A drone's autopilot, 46 x 46 x 14 mm and 38 g, measures motion and must be kept from the rotors' shaking at 78 Hz. This piece carries it on four hollow silicone balls of 0.4 N/mm each, which stand at x = ±29, y = ±18 mm from its centre and button into 5.5 mm holes in a 2 mm plate; the autopilot is held by M3 screws from above on a 30.5 mm square about the same centre. Nobody can reach underneath once it is in, and 20 are needed a year.

The balls set the stiffness, 4 · 0.4 = 1.6 N/mm, so the plate's job is to be flat, rigid and of known mass. With plate, screws and nuts about 55 g hangs on them: √(1,600 / 0.055) / 2π = 27 Hz. At 78 Hz, 2.9 times higher, about 14% of the shaking gets through.

I rout it from 2 mm phenolic laminate, which the balls' grooves ask for. It measures 70 x 48 mm with 6 mm corners, so each ball's centre stands 6 mm from the edges. The balls sit wider than the screws in x, outside the autopilot, where they can be pulled through by hand. Holes of 4.3 mm take nuts pressed in from below, as nobody can hold a loose nut there. A 28 mm hole in the middle saves mass and leaves about 5 mm to each nut.

The model, in build123d:

```python
"""Autopilot plate, underside on z = 0. Its centre is at (0, -140), since y is measured from the drone's middle."""

from build123d import *

SIDES = (1, -1)
BROACH_HOLE = 4.3
PLATE = 2
RELIEF_D = 1.8
PILOT_Y = -140
PILOT_HOLES = 30.5
DAMPER_NECK = 5.5
DAMPER_PITCH = (58, 36)
DAMPERS = [(x * DAMPER_PITCH[0] / 2, PILOT_Y + y * DAMPER_PITCH[1] / 2) for x in SIDES for y in SIDES]
PILOT_SCREWS = [(x * PILOT_HOLES / 2, PILOT_Y + y * PILOT_HOLES / 2) for x in SIDES for y in SIDES]


def routed(sketch, thickness=PLATE):
    """A plate of that outline, with a relief for the cutter in each sharp inside corner."""
    corners = []
    for wire in sketch.wires():
        edges = wire.order_edges()
        for before, after in zip(edges, [*edges[1:], edges[0]]):
            turn = (after % 0) - (before % 1)
            if turn.length > 1 and not sketch.face().is_inside(after @ 0 + turn * 0.2):
                corners.append(after @ 0 + turn.normalized() * (RELIEF_D / 2 - 0.2))
    with BuildPart() as plate:
        with BuildSketch():
            add(sketch)
            if corners:
                with Locations(*corners):
                    Circle(RELIEF_D / 2, mode=Mode.SUBTRACT)
        extrude(amount=thickness)
    return plate.part


with BuildSketch() as plate:
    with Locations((0, PILOT_Y)):
        RectangleRounded(DAMPER_PITCH[0] + 12, DAMPER_PITCH[1] + 12, 6)
        Circle(14, mode=Mode.SUBTRACT)
    with Locations(*DAMPERS):
        Circle(DAMPER_NECK / 2, mode=Mode.SUBTRACT)
    with Locations(*PILOT_SCREWS):
        Circle(BROACH_HOLE / 2, mode=Mode.SUBTRACT)

result = routed(plate.sketch)
```
